On top of a model engine's cylinder head, a post must carry the fixed pin of the exhaust rocker. Take the datum midway between two M2 studs, 10 mm apart front to back, on the boss faces they rise from. The studs stand 4.7 mm proud and take lock nuts 2.2 mm high and 4.6 mm across corners. The 2 mm pin runs front to back, 8.4 mm above the datum and 1.3 mm to its right, and is pressed into the post. The rocker turns on the pin's rear end and starts 2.0 mm behind the datum. It pulls the pin upwards with up to 30 N, centred 4.4 mm behind the datum, some 800 times a minute. The head is hot and oily. Yearly need: 300.

An upward pull behind the post tries to tip it forwards, so the foot spans both studs and one upright rises between the nuts. Investment casting in brass gives foot, upright and round eye in one piece; only the stud holes and the reamed pin hole are machined.

The upright runs from 2.0 mm in front of the datum to 1.8 mm behind it. That clears the nuts' corners by at least 0.7 mm and the rocker by 0.2 mm, and gives the pin 3.8 mm of seat. At 3.6 mm wide it sees 30 × 4.5 / (3.6 × 3.8² / 6) = 16 MPa in bending plus 2 MPa in tension, which is low for cast brass.

The eye is 4.8 mm across, leaving 1.4 mm round the pin. The foot is 1.7 mm thick, so the studs still pass right through their nuts.

The part in OpenSCAD (millimetres):

```openscad
/*
Rocker post.

The origin is on the cylinder's axis, level with the boss faces; the brief's datum lies at x = 8.66. +x is right, +y is to the rear.
*/

$fn = 96;

CLEAR = 2.2;  // M2
CASE_TOP = 23;
DECK = 41;
HEAD_H = 12;
BOSS_H = 0.8;
STUD_R = 10;
HEAD_Z = CASE_TOP + DECK;  // the head's underside, metal on metal with the cylinder
STUD_ANGLES = [-30, 30, 80, 130, 180, 230, 280];  // the first two also hold the rocker post
PUSHROD_Y = 4.9;  // just behind the plug
ROCKER_X = 10;
ROCKER_Z = 85.2;
ROCKER_FRONT = -2.9;
POST_FRONT = -2;
POST_REAR = PUSHROD_Y + ROCKER_FRONT - 0.2;
POST_BASE_T = 1.7;
PIVOT_D = 2;

STUDS = [for (angle = STUD_ANGLES) STUD_R * [cos(angle), sin(angle)]];
POST_Z = HEAD_Z + HEAD_H + BOSS_H;
PIVOT_H = ROCKER_Z - POST_Z;
POST_T = POST_REAR - POST_FRONT;

module base() {
    linear_extrude(POST_BASE_T)
        difference() {
            hull()
                for (i = [0, 1])
                    translate(STUDS[i]) circle(d = 4.4);
            for (i = [0, 1])
                translate(STUDS[i]) circle(d = CLEAR);
        }
}

module upright() {
    translate([0, POST_REAR, 0])
        rotate([90, 0, 0])
            linear_extrude(POST_T)
                difference() {
                    union() {
                        translate([ROCKER_X, PIVOT_H]) circle(2.4);
                        translate([ROCKER_X - 0.3, PIVOT_H / 2])
                            square([3.6, PIVOT_H], center = true);
                    }
                    translate([ROCKER_X, PIVOT_H]) circle(d = PIVOT_D);
                }
}

union() {
    base();
    upright();
}
```
